Above the doors of our tissue processor runs a coloured band across the full 700 mm front. It also has work to do: it holds the right door's upper pivot and catches its lock.

Datum: x rearward and y left from machine centre, z up from the floor. The cabinet's 2 mm front wall is at x -275, with 4.5 mm holes at y ±100 and ±300, z 1,023.5, reached from behind. Door fronts are at x -297, the right door's top at z 1,010, and the top cover's rim at z 1,035. The pivot is a 6 mm hardened pin at x -286, y -342, fixed in this part and reaching 18 mm below it. A 4 mm lock rod rises at x -286, y -169 to z 1,039. The door weighs about 4 kg, its centre about 120 mm from the axis, with pivots some 920 mm apart. We need 400 a year.

The pivot pin decides the section. A folded channel would hold it in 1.5 mm of sheet; a solid bar grips it over its full height. The space from wall to door front is 22 mm, and a 22 mm square bar also fits between door and cover, leaving 2.5 mm above the door. So the part is 700 mm of square aluminium bar, sawn, drilled in a jig and powder-coated in its colour. It weighs 0.9 kg.

The pivot's side load is small, 40 N x 120 / 920 = 5 N, so aluminium is ample. The pin's hole is reamed to 5.97 mm for a press fit. The lock rod's hole goes right through, because the rod rises above the bar, and uses the same reamer; that leaves the 4 mm rod about 2 mm of play to find its way in.

Four blind M4 holes, 10 mm deep, take screws from behind, so the front stays plain.

The part in FreeCAD (millimetres):

```python
"""Blue strip. Its z starts at the bar's underside, 1,012.5 mm above the floor; x and y are the cabinet's."""

import FreeCAD as App
import Part
from FreeCAD import Vector
from math import cos, radians, sin

AFT = Vector(1, 0, 0)
UP = Vector(0, 0, 1)


def polar(r, angle, centre=(0, 0)):
    return centre[0] + r * cos(radians(angle)), centre[1] + r * sin(radians(angle))


TIGHT = 0.03  # the seats of pressed pins are reamed so much under size
FRONT = -275
SIDE = 350
DOOR_X = -297
PIVOT_X = -286
PIVOT_Y = 342
PIVOT_D = 6
STRIP = 22
STRIP_YS = (-300, -100, 100, 300)
LOCK = (-155, 620)
LOCK_ARM = 20
LOCK_TURN = 90
ROD_PINS = [polar(s * LOCK_ARM, LOCK_TURN / 2, LOCK) for s in (-1, 1)]

strip = Part.makeBox(FRONT - DOOR_X, 2 * SIDE, STRIP, Vector(DOOR_X, -SIDE, 0))
holes = [Part.makeCylinder(4 / 2, 10, Vector(FRONT - 10, y, STRIP / 2), AFT) for y in STRIP_YS]
holes += [
    Part.makeCylinder((PIVOT_D - TIGHT) / 2, STRIP, Vector(PIVOT_X, y, 0), UP)
    for y in (-PIVOT_Y, ROD_PINS[0][0])
]

result = strip.cut(holes)
Part.show(result)
```
